Two parallel links guide a scrubbing deck up and down, and this upright on the deck carries their front ends. Take the middle of the lower pin as datum. The upper pin is 80 mm above it; both are 10 mm in diameter and lie crosswise. The top of the steel foot plate is 66 mm below, 98 mm wide, and reaches 25 mm ahead and 90 mm behind. The links run outside: the flanges of their bushes start 46 mm each side of the middle, and a 1 mm shim and 0.2 mm of play go inside them. An opening in the frame ends 28 mm ahead. Behind, a spring seat of 40 mm diameter stands on an axis 50 mm away. Pads that drag with 138 N at the floor load the lower pin with 417 N and the upper with 279 N the other way. Slurry splashes it. 300 a year.

Both pins need two supports each, in line and outside a clear middle. A channel does that in one piece: 4.76 mm S235, laser cut and bent twice, with its web to the front.

The cheeks' outer faces lie 44.8 mm from the middle, which is the 46 mm of the bushes less shim and play. The web's front face is 21 mm ahead of the pins, 7 mm short of the frame's opening. The cheeks end 26 mm behind the pins, just ahead of the spring seat. The channel stands 161 mm high and ends 15 mm above the upper pin.

Strength isn't the issue. The bending is greatest at the lower pin, 279 N × 80 mm = 22 N m, and falls to 13 N m at the foot. That's a few MPa in the cheeks, and the lower pin presses on its holes with 417 / (2 × 10 × 4.76) = 4.4 MPa. The thickness gives the pins a seat that doesn't wear oval.

Bent cheeks never line up exactly, and welding can pull them further, so the pin holes are reamed in line after the tower is bent and welded to its foot. It is then powder coated with the holes plugged, since a coat of 0.06 mm or more on their walls would keep the pins out. The bare holes are greased when the pins go in.

The part in build123d (millimetres):

```python
"""Tower. The origin is on the floor under the machine's drive axle, and the front is toward -y; the middle of the lower pin lies at (0, -279.8, 161.8)."""

import math
from build123d import *

X = Vector(1, 0, 0)
Z = Vector(0, 0, 1)
CUT = Mode.SUBTRACT


def sin(angle):
    return math.sin(math.radians(angle))


def cos(angle):
    return math.cos(math.radians(angle))


def tan(angle):
    return math.tan(math.radians(angle))


THIN = 1.9
SHEET = 3.04
PLATE = 4.76
THICK = 6.35
BEND_R = {THIN: 2.5, SHEET: 4, PLATE: 6}
DECK_Z = 83
DECK_TOP = DECK_Z + THICK
LINK_L = 180
LINK_DROP = 9
POST_Y = -102
POST_Z = (190, 270)
TOWER_PIN_Y = POST_Y - LINK_L * cos(LINK_DROP)
TOWER_PIN_Z = tuple(z - LINK_L * sin(LINK_DROP) for z in POST_Z)
CHEEK_IN = 40
PIN_D = 10
TOWER_FRONT = -301
GUIDE_Z = DECK_TOP + THICK


def at(point, way=Z, across=None):
    """A place whose z axis runs along way."""
    return Location(Plane(origin=point, x_dir=across, z_dir=way))


LINK_PINS = [at((0, y, z), X, Z) for y, heights in ((POST_Y, POST_Z), (TOWER_PIN_Y, TOWER_PIN_Z)) for z in heights]


def outline(points, plane=Plane.XY):
    """A face through corners (u, v) or (u, v, radius)."""
    corners, ends, edges = [Vector(p[0], p[1]) for p in points], [], []
    for k, p in enumerate(points):
        c = corners[k]
        a, b = (corners[k - 1] - c).normalized(), (corners[(k + 1) % len(points)] - c).normalized()
        if len(p) > 2 and p[2]:
            half = a.get_angle(b) / 2
            ends.append((c + a * (p[2] / tan(half)), c + b * (p[2] / tan(half))))
            edges.append(Edge.make_three_point_arc(ends[-1][0], c + (a + b).normalized() * (p[2] / sin(half) - p[2]), ends[-1][1]))
        else:
            ends.append((c, c))
    edges += [Edge.make_line(ends[k - 1][1], ends[k][0]) for k in range(len(ends)) if (ends[k - 1][1] - ends[k][0]).length > 1e-6]
    return plane.location * Face(Wire(edges))


def plate(points, plane, start, end, mode=Mode.ADD):
    """An outline on a plane, extruded between two distances from it."""
    extrude(outline(points, plane.offset(start)), amount=end - start, dir=plane.z_dir, mode=mode)


def folded(points, t):
    """The section of a sheet bent along points; its thickness lies to their left."""
    line = [Vector(*p) for p in points]
    left = [Z.cross((b - a).normalized()) for a, b in zip(line, line[1:])]
    near, far = [], []
    for k, p in enumerate(line):
        a, b = left[max(k - 1, 0)], left[min(k, len(left) - 1)]
        q, turn = p + (a + b) * (t / (1 + a.dot(b))), a.cross(b).Z
        near.append((p.X, p.Y, turn and BEND_R[t] + t * (turn > 0)))
        far.append((q.X, q.Y, turn and BEND_R[t] + t * (turn < 0)))
    return near + far[::-1]


def disc(d, z0, z1, where=((0, 0),), mode=Mode.ADD):
    """Cylinders along z, at points (x, y) or at places."""
    with Locations(*[(p if isinstance(p, Location) else Pos(*p)) * Pos(0, 0, (z0 + z1) / 2) for p in where]):
        Cylinder(d / 2, z1 - z0, mode=mode)


half, rear = CHEEK_IN + PLATE, TOWER_PIN_Y + 26
with BuildPart() as tower:
    plate(folded([(-half, rear), (-half, TOWER_FRONT), (half, TOWER_FRONT), (half, rear)], PLATE), Plane.XY, GUIDE_Z, TOWER_PIN_Z[1] + 15)
    disc(PIN_D, -half, half, LINK_PINS[2:], CUT)

result = tower.part
```
